A robot's shin consists of two thin side plates between the knee's yoke and the ankle's drive. In front, between these two, the plates are open and can rack. Sizes count forward of and below the knee axis.

- The plates' inner faces are 29.5 mm apart.
- Each has two 2.2 mm holes, 15.5 mm forward, 29.9 and 35.1 mm below. Screws come from outside; nobody can reach a nut inside.
- The ankle drive fills the width below a line from 20.3 forward, 40.9 below to 0.6 forward, 33.7 below.
- The yoke's seat lies above a line from 18.8 forward, 23.2 below to 13 forward, 25.3 below.
- Twist along the shin: up to 1.37 N m.
- 2,000 a year, left and right alike.

To stop racking, the plates need a stiff web across the front and a flange on each. A U of 1.21 mm 5052-H32 gives both with two bends. It is 29.5 mm wide outside, so the plates lie flat on it, and 15 mm high.

The room above and below leans in opposite ways, by about 20°. The flanges therefore taper toward the back, by 2.3 mm at each edge, and stay clear of the drive and the yoke's seat.

With no room for nuts, the flanges carry M2 threads. In bare sheet that would be three turns; a collar drawn 0.8 mm inward makes the thread 2 mm long. If the whole twist came through here, each flange would take 1.37 / 0.0295 = 46 N, or 23 N a screw.

The lower edge of the web has a notch 4.5 mm deep. The part is symmetrical, so it fits both legs. It is cut flat, the collars are drawn, and then it is bent.

CAD program (FreeCAD, mm):

```python
"""Shin front. From the knee axis, with z along the shin."""

import math
import FreeCAD as App
import Part
from FreeCAD import Vector

SHEET = 1.21  # anodised 5052 sheet, bent at a radius of one thickness
HALF = SHEET / 2
M2 = 2
COLLAR = 0.8  # drawn up round each tapped hole in sheet, for one diameter of thread
CASE_H = 14.75
SHIN_FRONT_Y, SHIN_HOLES = -21.4, [(-15.5, -29.9), (-15.5, -35.1)]


def both_sides(half):
    """An outline from its half on +x."""
    return half + [(-x, *rest) for x, *rest in reversed(half) if x]


def outline(corners):
    """A polygon of corners (x, y, z) or (x, y, z, radius)."""
    points, runs = [Vector(*c[:3]) for c in corners], []
    for k, (corner, p) in enumerate(zip(corners, points)):
        r = corner[3] if len(corner) > 3 else 0
        if not r:
            runs.append([p])
            continue
        a = (points[k - 1] - p).normalize()
        b = (points[(k + 1) % len(points)] - p).normalize()
        half = a.getAngle(b) / 2
        middle = (a + b).normalize()
        runs.append([p + a * (r / math.tan(half)), p + middle * (r / math.sin(half) - r), p + b * (r / math.tan(half))])
    edges = []
    for before, run in zip(runs[-1:] + runs, runs):
        edges.append(Part.makeLine(before[-1], run[0]))
        if len(run) == 3:
            edges.append(Part.Arc(*run).toShape())
    return Part.Face(Part.Wire(edges))


def tapped(sheet, x, holes):
    """Adds collars inside the wall with its middle at x, and cuts their M2 threads."""
    side = math.copysign(1, x)
    inward = Vector(-side, 0, 0)
    collars = [Part.makeCylinder((M2 + SHEET) / 2, COLLAR, Vector(x - side * HALF, y, z), inward) for y, z in holes]
    threads = [Part.makeCylinder(M2 / 2, SHEET + COLLAR, Vector(x + side * HALF, y, z), inward) for y, z in holes]
    return sheet.fuse(collars).cut(threads)


x, y, top, foot, end = CASE_H - HALF, SHIN_FRONT_Y + HALF, -25, -40, -13

channel = outline(both_sides([
    (x - HALF, y + HALF, foot, SHEET),
    (x - HALF, end, foot),
    (x + HALF, end, foot),
    (x + HALF, y - HALF, foot, 2 * SHEET),
]))
front = channel.extrude(Vector(0, 0, top - foot))

profile = outline([
    (-20, -30, top),
    (-20, -18.8, top),
    (-20, end, top - 2.3, 1),
    (-20, end, foot + 2.3, 1),
    (-20, -18.8, foot),
    (-20, -30, foot),
])
front = front.common(profile.extrude(Vector(40, 0, 0)))

notch = outline(both_sides([(9.5, y - SHEET, foot - 1), (7.5, y - SHEET, foot + 4.5, 2.5)]))
front = front.cut(notch.extrude(Vector(0, 2 * SHEET, 0)))

front = tapped(front, -x, SHIN_HOLES)
front = tapped(front, x, SHIN_HOLES)

result = front.removeSplitter()
Part.show(result)
```
